Data and video leave a laboratory robot through a small panel at one end. Design the plate that holds the sockets.

- One 9-pin D-sub, fitted from the front: standard cut-out 22.2 x 13 mm, flange 30.8 mm wide, and two 4-40 screw locks 25 mm apart.
- Two USB sockets with 16 mm necks and bezels 21 mm wide.
- Three phono jacks with 6 mm necks and 10 mm bezels.
- Fixing: four M3 screws at 184 x 45 mm, centred on the panel.
- Available space: 202 x 59 mm, open behind over 171 mm of width.
- Plugs are pushed in and pulled out by hand, often.

Everything is plugged in from the front, so the sockets stand in one row with room for fingers: jacks 15 mm apart, the D-sub beside them, then the USB sockets 28 mm apart. The D-sub's flange keeps about 3 mm from its neighbours on both sides.

The D-sub needs care. Its screw locks want 3.1 mm holes, and those would leave a web of only 0.6 mm beside the D-shaped opening. Such a sliver would burn or bend in cutting, so one slot runs from hole to hole through the opening. The socket's flange hides it.

The plate is 198 x 58 mm with 2 mm corners, in 2 mm 5052-H32 sheet, stiff enough for pulling plugs. A laser cuts the odd D shape as easily as the round holes, with no punch to buy.

CAD program (CadQuery, mm):

```python
"""Port panel."""

import math
import cadquery as cq

CLEARANCE = {3: 3.4, 4: 4.5, 5: 5.5, 6: 6.6, 8: 9.0}


def four(x, y, about=(0, 0)):
    return [(about[0] + i * x, about[1] + j * y) for j in (-1, 1) for i in (-1, 1)]


PANEL = (198, 58)
PANEL_T = 2
PANEL_BOLTS = four(92, 22.5)
USB_AT, SERIAL_AT, JACKS = [(42, 4), (14, 4)], (-15, 2), [(-38 - 15 * k, 2) for k in range(3)]
SERIAL = (22.2, 13)
SERIAL_PITCH = 25
LOCK_HOLE = 3.1


def panel_blank(rounds):
    panel = cq.Workplane("XY").rect(*PANEL).extrude(PANEL_T).edges("|Z").fillet(2)
    for d, points in [(CLEARANCE[3], PANEL_BOLTS), *rounds]:
        hole = cq.Workplane("XY").pushPoints(points).circle(d / 2).extrude(PANEL_T)
        panel = panel.cut(hole)
    return panel


def d_shape(size, corner):
    """The D of a D-sub: flanks of 10 degrees, so wide over its rounded corners."""
    width = size[0] - 2 * corner * (1 - 1 / math.tan(math.radians(40)))
    return cq.Sketch().trapezoid(width, size[1], 80).vertices().fillet(corner)


serial = (
    cq.Workplane("XY", origin=(*SERIAL_AT, 0))
    .placeSketch(d_shape(SERIAL, 2.1))
    .extrude(PANEL_T)
)
locks = (
    cq.Workplane("XY", origin=(*SERIAL_AT, 0))
    .slot2D(SERIAL_PITCH + LOCK_HOLE, LOCK_HOLE)
    .extrude(PANEL_T)
)

result = panel_blank([(6.3, JACKS), (16.3, USB_AT)]).cut(serial).cut(locks)
```
